- Carries the camera head in front of and above a walking robot's trunk.
- Datum: the point 29 mm below the trunk's belly, under its centre; it moves with the trunk; x right, y forward, z up.
- Trunk: flat front face at y 104, z 29 to 64, with M3 inserts at x ±14, z 37 and 49.
- Head: flat back at y 144, from z 76 upward, with M3 inserts at x −16, 0 and 16, z 86.
- Above z 66 a housing on the trunk reaches forward to y 107.5. Nothing may hang below z 29.
- Worst load: 50 N forward or backward at the head's top, z 217, when someone grabs it.
- M3 x 16 screws, heads 5.5 across, driven from the front at the foot and from behind at the head.
- Ten a year, used dry.

The two faces are 40 mm apart and face opposite ways, so the mast is a cranked bar: a foot on the trunk, a slanted limb that passes in front of the housing, and an upright behind the head.

It is printed in PETG on its side. The whole crank then lies in each layer, and the head's load bends it along the layers instead of peeling them apart.

It is 42 mm wide and 9 mm thick at foot and top, and 11 to 12 mm thick in the slanted limb. The weakest section is at the upper foot screws, where two 3.4 mm holes leave 35.2 mm: 50 × 168/(35.2 × 9²/6) = 17.7 MPa, a moderate stress for PETG. The foot's front face stays flat up to z 53, just above the screw heads, so a driver reaches all four from the front.

The model, in OpenSCAD:

```openscad
// Mast.

$fn = 96;

HIP_Z = 48;
M3_HOLE = 3.4;
FLANGE_Z = 16;
BELLY_Z = 29;
CHASSIS_TOP = HIP_Z + FLANGE_Z;
CHASSIS_FRONT = 104;
HEAD_BACK = 144;
MAST_W = 42;
MAST_T = 9;
MAST_PROFILE = [
    [CHASSIS_FRONT, BELLY_Z],
    [CHASSIS_FRONT + MAST_T, BELLY_Z],
    [CHASSIS_FRONT + MAST_T, 53],
    [HEAD_BACK, 68],
    [HEAD_BACK, 96],
    [HEAD_BACK - MAST_T, 96],
    [HEAD_BACK - MAST_T, 77],
    [CHASSIS_FRONT + MAST_T - 2, CHASSIS_TOP],
    [CHASSIS_FRONT, CHASSIS_TOP]
];  // y, z
MAST_FOOT_SCREWS = [for (x = [-14, 14], z = [37, 49]) [x, z]];
MAST_TOP_SCREWS = [for (x = [-16, 0, 16]) [x, 86]];
eps = 0.01;

module screw_holes(screws, y) {
    for (s = screws)
        translate([s[0], y, s[1]])
            rotate([90, 0, 0])
                cylinder(d = M3_HOLE, h = 2 * MAST_T + 2 * eps, center = true);
}

module mast() {
    difference() {
        rotate([90, 0, 90])
            linear_extrude(height = MAST_W, center = true)
                polygon(MAST_PROFILE);
        screw_holes(MAST_FOOT_SCREWS, CHASSIS_FRONT);
        screw_holes(MAST_TOP_SCREWS, HEAD_BACK);
    }
}

mast();
```
